- Closes the top of an electric valve drive to IP67, and carries its position display and hand shaft.
- Datum: joint face z = 0, housing axis x = y = 0, in mm.
- Base: spigot 89 across, 6 high, on a 96.4 rim; 1.5 O-ring round the spigot's foot; four M5 threads at radius 54, 45° off the x axis.
- Motor inside at (0.6, −23.3): 37 across up to z 31, 35 up to 61.5, terminals up to 64.5.
- Clear dome at (−19, 0): M36 × 1.5, flange at z 73.5 on a 1.5 O-ring. Under it a shell stands at z 64.3 on a 34 foot, with a 2 mm peg 15.6 toward +x. The cover is lowered over a 25 mm indicator.
- Hand shaft at (22.2, −7.6): 8 across, in a 10 mm bush from z 62.5 to 70.5, with a 1.2 O-ring above and a retaining washer at z 74. A spanner pushes it sideways with 50 N.
- 4,000 a year.

At 4,000 a year a die-casting tool pays, because one casting brings the pot, the screw lugs and both bosses. I use A380 with a 2.7 mm roof, side walls of about 3 mm and 1.3° of draft inside. The motor keeps at least 1.9 mm to the wall.

The mouth is milled to 89.2 mm, so the spigot centres it. A step 1.15 mm deep squeezes the 1.5 mm O-ring by 23%. The four lugs stand outside that ring, so no screw hole enters the sealed space.

The dome's seat needs depth for thread and shell, so most of it hangs below the roof. It ends 0.8 mm above the motor's can. Its ledge has a 27 mm hole, which passes over the 25 mm indicator, and a 2.2 mm hole for the shell's peg.

The hand shaft's boss is bored 10 mm for bush and O-ring, which is squeezed about 15%. A cone at the lower mouth leads the ring in.

The outside is powder coated.

CAD program (CadQuery, mm):

```python
"""Cover. The origin is on the dome's axis, 49.5 mm below the joint face; the housing axis stands at x = 19, y = 0."""

from math import atan2, cos, degrees, hypot, radians, sin, sqrt, tan
import cadquery as cq

LEAD_IN = 1
LEAD_ANGLE = 30
DRAFT = 1.5
CENTRE = (19, 0)
SEAM_Z = 49.5
RIM_R = 48.2
LIP_R, LIP_H, SEAL_W, SEAL_H = 44.5, 6, 2.1, 1.15  # spigot, and the step for a 1.5 cord
EAR_CIRCLE, EAR_D, EAR_TOP, SKIRT_Z = 54, 10.6, 63, 58
COVER_R, ROOF_Z, WALL, COLLAR_R, COLLAR_TOP = 47.2, 120.5, 2.7, 21, 123
DOME_D = 36
DOME_PITCH = 1.5
LEDGE_Z = 113.8
LEDGE_D = 27
LEDGE_T = 2
PEG_D, PEG_R = 2, 15.6  # keys the shell
STUB_BOSS_D = 13.5
STUB_BOSS_Z = 112
STUB_BOSS_TOP = 123.5
STUB_D = 8
SECTOR, SLOW_PINION = (1.25, 40, -0.3, 19.5, 34.1), (1.25, 12, 0.3, 19.2, 34.7)
SLOW_WHEEL, FAST_PINION = (0.8, 46, -0.3, 34.7, 43.7), (0.8, 12, 0.3, 34.2, 44.5)
OUT_D = 24
BUSHES = {"main": (OUT_D, 28, 12, 0, 0), "top": (12, 14, 5, 20, 1), "slow": (8, 10, 7.5, 15, 1),
          "small": (6, 8, 4, 12, 1), "cover": (8, 10, 8, 0, 0), "idler": (6, 8, 4, 0, 0)}  # bore, outside, length, flange and its thickness
COVER_SEAT_Z = 121.8


def polar(r, angle, at=(0, 0)):
    return at[0] + r * cos(radians(angle)), at[1] + r * sin(radians(angle))


def slope(angle):
    return tan(radians(angle))


def centres(a, b):
    return a[0] * (a[1] + b[1]) / 2


SLOW = polar(centres(SECTOR, SLOW_PINION), 23)
FAST = polar(centres(SLOW_WHEEL, FAST_PINION), -61, SLOW)
EARS = [polar(EAR_CIRCLE, a, CENTRE) for a in range(45, 360, 90)]


def rod(d, z0, z1, *places):
    """A cylinder along z at each place."""
    return cq.Workplane("XY", origin=(0, 0, z0)).pushPoints(places or [(0, 0)]).circle(d / 2).extrude(z1 - z0)


def cone(d, z0, z1, draft, at=(0, 0)):
    """A drafted rod: d holds at z1 and grows toward z0."""
    height = abs(z1 - z0)
    return cq.Workplane(obj=cq.Solid.makeCone(
        d / 2 + height * slope(draft), d / 2, height, cq.Vector(*at, z0), cq.Vector(0, 0, z1 - z0)))


def spin(points, at=(0, 0)):
    """Revolves an outline of (r, z) about an upright axis."""
    return cq.Workplane("XZ", origin=(*at, 0)).polyline(points).close().revolve(360, (0, 0, 0), (0, 1, 0))


def lead_in(d, z, length, at):
    """The cone at the lower mouth, at z, of a bore that takes an O-ring"""
    return cone(d, z, z + length, LEAD_ANGLE, at)


def ears(wall_r, z):
    """The four screw lugs, from the seam to z, blended into the wall."""
    blend = 3
    side = EAR_D / 2
    # centre of the blend's arc, for a lug along x
    y = side + blend
    x = sqrt((wall_r + blend) ** 2 - y ** 2)
    k = wall_r / (wall_r + blend)

    def turned(px, py, angle):
        return polar(hypot(px, py), angle + degrees(atan2(py, px)))

    lugs = cq.Workplane("XY", origin=(*CENTRE, SEAM_Z)).moveTo(*turned(EAR_CIRCLE, side, 45))
    for a in range(45, 360, 90):
        b = a + 90
        lugs = (
            lugs.lineTo(*turned(x, side, a))
            .tangentArcPoint(turned(k * x, k * y, a), relative=False)
            .tangentArcPoint(turned(k * x, -k * y, b), relative=False)
            .tangentArcPoint(turned(x, -side, b), relative=False)
            .lineTo(*turned(EAR_CIRCLE, -side, b))
            .tangentArcPoint(turned(EAR_CIRCLE, side, b), relative=False)
        )
    return lugs.close().extrude(z - SEAM_Z, taper=DRAFT)


def cover_room():
    top = ROOF_Z - WALL
    return (
        spin([(0, SEAM_Z), (LIP_R - 0.1, SEAM_Z), (LIP_R - 0.1 - (top - SEAM_Z) * slope(1.3), top), (0, top)], CENTRE)
        .faces(">Z").edges().fillet(1.5)
        .cut(cone(2 * COLLAR_R - 2, top, LEDGE_Z - LEDGE_T, 4))
        .cut(cone(STUB_BOSS_D + 1, top, STUB_BOSS_Z, 4, FAST))
        .union(lead_in(BUSHES["cover"][1] - 0.8, STUB_BOSS_Z, 2 * LEAD_IN, FAST))
    )


def cover_form():
    return (
        spin([(0, SEAM_Z), (RIM_R, SEAM_Z), (RIM_R - 0.3, SKIRT_Z), (COVER_R, SKIRT_Z + 0.7), (COVER_R - 1.5, ROOF_Z), (0, ROOF_Z)],
             CENTRE)
        .faces(">Z").edges().fillet(2.5)
        .union(ears(COVER_R - 0.1, EAR_TOP))
        .union(cone(2 * COLLAR_R - 0.4, ROOF_Z, COLLAR_TOP, 4))
        .union(cone(STUB_BOSS_D - 1, ROOF_Z, STUB_BOSS_TOP, 8, FAST))
        .cut(cover_room())
    )


DOME_TAP = COLLAR_TOP - LEDGE_Z - 2.5

cover = (
    cover_form()
    .cut(rod(2 * LIP_R + 0.2, SEAM_Z, SEAM_Z + LIP_H + 0.5, CENTRE))
    .cut(rod(2 * (LIP_R + SEAL_W), SEAM_Z, SEAM_Z + SEAL_H, CENTRE))
    .cut(rod(5.5, SEAM_Z, EAR_TOP, *EARS))
)
for d, depth in ((DOME_D + 2 * SEAL_W - 0.2, SEAL_H), (DOME_D, DOME_TAP), (DOME_D - DOME_PITCH, COLLAR_TOP - LEDGE_Z), (LEDGE_D, 15)):
    cover = cover.cut(rod(d, COLLAR_TOP - depth, COLLAR_TOP))
cover = (
    cover.cut(rod(PEG_D + 0.2, LEDGE_Z - LEDGE_T, LEDGE_Z, (PEG_R, 0)))
    .cut(rod(STUB_D + 0.2, STUB_BOSS_Z, STUB_BOSS_TOP, FAST))
    .cut(rod(BUSHES["cover"][1], STUB_BOSS_Z, COVER_SEAT_Z, FAST))
)

result = cover
```
